- A small hidden wheel on which a toy robot is pushed along floors and tables.
- Datum: the wheel's centre.
- It turns on a fixed smooth steel pin, 2 mm across, whose axis is 4.5 mm above the floor.
- The opening round it is 5.9 mm wide along the pin and 10 mm long fore and aft.
- The toy weighs up to 120 g loaded and stands on four wheels. A child also leans on it, and it is dropped from 900 mm.
- Dust and hair get in. Nobody will oil it.
- 400,000 a year.

Running dry on a steel pin calls for acetal, which slides on steel without oil and doesn't chip. The floor fixes the diameter at 9 mm. The bore is 2.3 mm, loose enough that a little dust doesn't stop the wheel.

The wheel is 5.4 mm wide, so it has 0.25 mm of play on each side in the opening. Only a narrow hub stands at full width; the rest of each side is sunk 0.5 mm. If the wheel drifts sideways it rubs close to the pin, where friction has little leverage.

The tread is highest in the middle and falls 0.1 mm toward each side. That puts the parting line on the crown and gives both halves their draft. Both sides are the same, so at 400,000 a year nobody has to look which way round a wheel goes. The pin gate sits in a sunk side, where its stub touches nothing.

The part in FreeCAD (millimetres):

```python
"""Wheel. About z."""

import FreeCAD as App
import Part
from FreeCAD import Vector

RUN = 0.15
WHEEL_D = 9
WHEEL_W = 5.4
AXLE_D = 2

half, r, bore = WHEEL_W / 2, WHEEL_D / 2, AXLE_D / 2 + RUN
side = ((r - 0.1, half - 1), (r - 0.6, half - 0.5), (bore + 1.2, half - 0.5), (bore + 1.1, half), (bore + 0.2, half), (bore, half - 0.2))
profile = [(r, 0), *side, *((x, -z) for x, z in side[::-1]), (r, 0)]
face = Part.Face(Part.makePolygon([Vector(x, 0, z) for x, z in profile]))
wheel = face.revolve(Vector(0, 0, 0), Vector(0, 0, 1), 360)

result = wheel
Part.show(result)
```
